A fuel cell stack's negative tab and its power cable need an insulating support on an earthed bracket. Datum: the terminal bolt's axis, z = 0 on the bracket, y toward the cable; mm.

- Tab from -x: 42 x 3.04, outer face at z = 38, ending at x = 21. A sleeve 0.6 thick covers it from x = -35 to -21.
- M10 bolt reaching 22.5 below that face; its nut (16 across flats, 8.4 high) must not turn.
- M3 screws: tab at (0, ±14.5), lid at (-23.5, 100).
- M5 screws: bracket, which reaches to y = 30, at (±22, ±21), cable clamp at (±22, 119).
- Lid: 56 wide from y = -27, on a Ø3 pin along x at y = -31.5, z = 38; knuckles beyond x = ±8; it must stop at 120° open.
- Cable Ø19 to 30, with an M10 lug bolted on the tab, pushed with 100 N, 250 beyond the clamp.
- 3 of solid plastic between live and earthed metal. 500 a year.

The cable push asks for depth: it bends the part that runs free from the bracket to the clamp. So the base is a box 38 mm high, 56 mm wide and 152 mm long, open toward the bracket. Its skirt is 2.5 mm thick at the open edge and 2.8 mm at the top, and three cross ribs stiffen it. PA6-GF30 V0 is tough, and flame retardant beside a live joint.

The tab lies in a recess with a deeper bed for its sleeve. Under it a hexagonal pocket holds the nut, and a closed well 21 mm deep takes the bolt's tip behind 3 mm of plastic. The holes for the bracket's screws end short of the tab for the same reason.

The 3 mm sets other sizes too. The bosses are Ø10.4 round the tab's M3 inserts and Ø25.5 round the nut: Ø8.4 and Ø24 would leave 2.1 mm beside the inserts and 2.5 mm at the nut's corners. The pockets in the back end 3 mm under the sleeve's bed and under the lug's barrel; 0.7 mm more depth would leave 2.3 mm under the bed, and 0.5 mm more would leave 2.5 mm under the barrel. Two of the bracket's screw holes lie under the bed, and all four end 3 mm below its level; 0.1 mm more would leave 2.9 mm. The first rib stands at y = 25.7, because at y = 24 the pocket behind it would come within 2.1 mm of the recess's floor, at the edge toward the cable.

The M3 and M5 threads are inserts set hot, and the M5 bosses are joined to the skirt. A cradle 1.5 mm deep centres the cable.

The hinge lug is 16 mm wide, and its heel stops the open lid. One slide forms the pin's hole; everything else draws along z, with draft except in the three M3 holes and on the ends of the hinge's eyes.

The part in build123d (millimetres):

```python
"""Upper terminal base."""

from build123d import *

UP = (Align.CENTER, Align.CENTER, Align.MIN)
DOWN = (Align.CENTER, Align.CENTER, Align.MAX)
SIDES = (1, -1)
CELLS, PITCH = 335, 1.0
LOWER_Z, LOWER_H = 38, 25
INSULATOR_T, END_SHEET_T = 8, 0.91
SHIM_T = 3.04
DECK_Z = LOWER_Z + LOWER_H
PACK_H = CELLS * PITCH + 2 * END_SHEET_T
CLEAR_H = PACK_H + SHIM_T
TOP_Z = DECK_Z + CLEAR_H + 2 * INSULATOR_T
HANDLE_Z = TOP_Z + 30
ACTIVE_W = 122
DUCT_L = 240
MOULD_WALL, MOULD_RIM, MOULD_RIB, BOSS_WALL, DRAFT = 3, 2.2, 1.8, 2.2, 1
CORE_CORNER_R = 1.2
ROOT_R = 0.8
COLLECTOR_W, COLLECTOR_L, COLLECTOR_T = ACTIVE_W + 2, DUCT_L, 3.04
TAB_W, TAB_END, TERMINAL_X, TERMINAL_HOLE = 42, 21, 106, 10.5  # pad for a cable lug M10, DIN 46235, of 120 to 240 mm2; 7.5 clear of the stack's earthed steel straps
WRAP_X, WRAP_L, WRAP_T, WRAP_BED_W = 78, 14, 0.6, TAB_W + 2.4  # heat-shrink sleeve on the tab, from inside the stack's cover to inside the lid
PAD_SCREW_PITCH = 29
INSERT_D = 4
SHORT_HOLE_L = 6
BASE_W, BASE_FRONT, BASE_REAR, BASE_R, BASE_RIB_YS = 56, -27, 125, 5, (25.7, 56, 88)  # the first rib keeps the deeper pocket behind it away from the tab's recess
UPPER_BASE_H = INSULATOR_T + HANDLE_Z - TOP_Z
BASE_SCREW_X = 22
BASE_SCREW_Y = 21
BASE_HOLE = 5.5
BASE_INSERT_D = 6
BASE_INSERT_L = 8
BASE_BOSS_D = 11
M10_FLATS = 16
M10_NUT_H = 8.4
NUT_BOSS_D = 25.5
NUT_WELL = 21
CABLE_D = 30
CRADLE_DEPTH = 1.5
CLEAT_Y = 119
HINGE_Y = BASE_FRONT - 4.5
HINGE_R = 3.5
HINGE_LUG_L = 16
HINGE_EYE_L = 4
HINGE_HEEL = 9
HINGE_PIN_D = 3
HINGE_HOLE = HINGE_PIN_D + 0.25
LID_SCREW_AT = (-23.5, 100)


def kinks(face):
    """The corners at which a face's edges don't meet smoothly."""
    edges = face.outer_wire().order_edges()
    return [face.vertices().sort_by_distance(edge @ 0)[0] for k, edge in enumerate(edges) if (edges[k - 1] % 1).get_angle(edge % 0) > 1]


def drafted(face, height, angle):
    """A prism on this face that narrows with its height. With a negative height it hangs under the face."""
    prism, pull = Solid.extrude(face, (0, 0, height)), Plane(face.center(), z_dir=(0, 0, height))
    return prism.draft([side for side in prism.faces() if abs(side.normal_at().Z) < 0.1], pull, angle)


def row(middle, pitch, count):
    return [middle + (k - (count - 1) / 2) * pitch for k in range(count)]


def block(left, right, low, high):
    return [(left, low), (right, low), (right, high), (left, high)]


def grown(points, by):
    """A counter-clockwise polygon with each side moved outward."""
    out = []
    for before, here, after in zip(points[-1:] + points[:-1], points, points[1:] + points[:1]):
        a, b = (Vector(here) - Vector(before)).normalized(), (Vector(after) - Vector(here)).normalized()
        out.append(Vector(here) + Vector(a.Y + b.Y, -a.X - b.X) * (by / (1 + a.dot(b))))
    return out


def collector_outline(play=0.0):
    with BuildSketch(mode=Mode.PRIVATE) as outline:
        Rectangle(COLLECTOR_W, COLLECTOR_L)
        Rectangle(TERMINAL_X + TAB_END, TAB_W, align=(Align.MAX, Align.CENTER))
        fillet(outline.vertices(), 3)
        if play:
            offset(amount=play)
    return outline.sketch


def pocket(mouth, depth):
    """A moulded pocket, with draft and round corners."""
    room = drafted(mouth, depth, DRAFT)
    upright = room.edges().filter_by(lambda edge: abs((edge @ 1 - edge @ 0).Z) > abs(depth) / 2)
    if kinks(mouth):
        room = room.fillet(CORE_CORNER_R, [upright.sort_by_distance(kink)[0] for kink in kinks(mouth)])
    return room.chamfer(ROOT_R, None, room.edges().group_by(Axis.Z)[-1 if depth > 0 else 0])  # a bevel for the root's radius


def tab_seat():
    """The recess for a collector, and the deeper bed for its tab's sleeve, under z = 0."""
    recess = pocket(collector_outline(ROOT_R + 0.1).face(), -COLLECTOR_T)
    with BuildPart(mode=Mode.PRIVATE) as seat:
        add(recess)
        with BuildSketch(), Locations((-WRAP_X, 0)):
            RectangleRounded(WRAP_L + 2, WRAP_BED_W, ROOT_R)
        extrude(amount=-COLLECTOR_T - WRAP_T - 0.1, taper=DRAFT)
    return seat.part


def base_pockets(height):
    """The back of a base is cored between its skirt, three cross ribs and the screws' bosses. Each pocket ends one wall under the sleeve's bed or the cradle."""
    with BuildSketch(mode=Mode.PRIVATE) as fields:
        Polygon(*grown(block(-BASE_W / 2, BASE_W / 2, BASE_FRONT, BASE_REAR), -MOULD_RIM), align=None)
        with Locations(*[(0, y) for y in BASE_RIB_YS]):
            Rectangle(BASE_W, MOULD_RIB, mode=Mode.SUBTRACT)
        with Locations(*[(side * BASE_W / 2, y) for side in SIDES for y in (-BASE_SCREW_Y, BASE_SCREW_Y, CLEAT_Y)]):
            SlotCenterToCenter(BASE_W - 2 * BASE_SCREW_X, BASE_BOSS_D, mode=Mode.SUBTRACT)
        Polygon(*block(MOULD_RIM - HINGE_LUG_L / 2, HINGE_LUG_L / 2 - MOULD_RIM, HINGE_Y - HINGE_HEEL + MOULD_RIM, BASE_FRONT), align=None)
    return [pocket(mouth, height - MOULD_WALL - (COLLECTOR_T + WRAP_T + 0.1 if abs(mouth.center().Y) < BASE_SCREW_Y else CRADLE_DEPTH)) for mouth in fields.sketch.faces()]


def rear(x, y, z):
    """A place whose z axis points toward the cable, and whose y axis points to the bracket."""
    return Location((x, y, z), (-90, 0, 0))


height = UPPER_BASE_H
side = -1

wall, seat_z, pockets, recess = MOULD_WALL, height - COLLECTOR_T, base_pockets(height), tab_seat()
insert_hole = BASE_INSERT_D / 2 + 0.05, BASE_INSERT_D / 2 - 0.04
with BuildPart() as base:
    with BuildSketch(mode=Mode.PRIVATE) as plan:
        with Locations((0, BASE_FRONT)):
            RectangleRounded(BASE_W, BASE_REAR - BASE_FRONT, BASE_R, align=(Align.CENTER, Align.MIN))
        with Locations((0, HINGE_Y)):  # the hinge lug, whose heel stops the open lid
            Rectangle(HINGE_LUG_L, 2 * HINGE_HEEL)
    add(drafted(Pos(0, 0, height) * plan.face().fillet_2d(ROOT_R, kinks(plan.face())), -height, -DRAFT / 2))
    add(pockets, mode=Mode.SUBTRACT)
    add(Rot(0, 0, 90 - 90 * side) * Pos(TERMINAL_X, 0, height) * recess, mode=Mode.SUBTRACT)
    with BuildSketch(Plane.XY.offset(height)):  # the recess widens to a tray inside the lid's rim
        RectangleRounded(BASE_W - 2 * MOULD_RIM, -2 * (BASE_FRONT + MOULD_RIM), BASE_R - MOULD_RIM)
    extrude(amount=-COLLECTOR_T, taper=DRAFT, mode=Mode.SUBTRACT)
    with Locations(rear(0, 0, height + CABLE_D / 2 - CRADLE_DEPTH)):  # cradle for the lug's barrel and the cable
        Cylinder(CABLE_D / 2, BASE_REAR + 1, align=UP, mode=Mode.SUBTRACT)
    with Locations((0, 0, seat_z)):  # closed boss round the terminal's nut and the bolt's tip
        Cone(NUT_BOSS_D / 2 - 0.3, NUT_BOSS_D / 2, M10_NUT_H + wall, align=DOWN)
        Cone(TERMINAL_HOLE / 2 + wall, TERMINAL_HOLE / 2 + wall + 0.5, NUT_WELL + wall, align=DOWN)
        Cone(TERMINAL_HOLE / 2, TERMINAL_HOLE / 2 + 0.3, NUT_WELL, align=DOWN, mode=Mode.SUBTRACT)
    pad_places = [(0, y, seat_z) for y in row(0, PAD_SCREW_PITCH, 2)]
    for places, boss_wall in ((pad_places, wall + 0.2), ([(*LID_SCREW_AT, height)], BOSS_WALL)):  # and round the M3 inserts, of which the tab's are live
        with Locations(*places):
            Cone(INSERT_D / 2 + boss_wall - 0.2, INSERT_D / 2 + boss_wall, SHORT_HOLE_L + wall, align=DOWN)
            Cylinder(INSERT_D / 2, SHORT_HOLE_L, align=DOWN, mode=Mode.SUBTRACT)
    with BuildSketch(Plane.XY.offset(seat_z)):
        RegularPolygon(M10_FLATS / 2 + 0.15, 6, major_radius=False)
    extrude(amount=-M10_NUT_H, taper=DRAFT / 2, mode=Mode.SUBTRACT)
    with GridLocations(2 * BASE_SCREW_X, 2 * BASE_SCREW_Y, 2, 2):
        Cone(*insert_hole, BASE_INSERT_L + 1, align=UP, mode=Mode.SUBTRACT)
        Cone(BASE_HOLE / 2 + 0.2, BASE_HOLE / 2 - 0.1, seat_z - wall - WRAP_T - 0.1, align=UP, mode=Mode.SUBTRACT)  # ends one wall under the sleeve's bed
    with Locations((0, CLEAT_Y, height)), GridLocations(2 * BASE_SCREW_X, 0, 2, 1):
        Cone(*insert_hole[::-1], BASE_INSERT_L + 1, align=DOWN, mode=Mode.SUBTRACT)
        Cone(BASE_HOLE / 2 - 0.1, BASE_HOLE / 2 + 0.25, height, align=DOWN, mode=Mode.SUBTRACT)
    with Locations((0, HINGE_Y, height)):
        with GridLocations(HINGE_LUG_L - 0.1 - HINGE_EYE_L, 0, 2, 1):
            Cylinder(HINGE_R, HINGE_EYE_L, rotation=(0, 90, 0))
        Cylinder(HINGE_HOLE / 2, BASE_W, rotation=(0, 90, 0), mode=Mode.SUBTRACT)
        Cylinder(HINGE_PIN_D / 2 + 0.5, HINGE_LUG_L - 0.1 - 2 * HINGE_EYE_L, rotation=(0, 90, 0), mode=Mode.SUBTRACT)

result = base.part
```
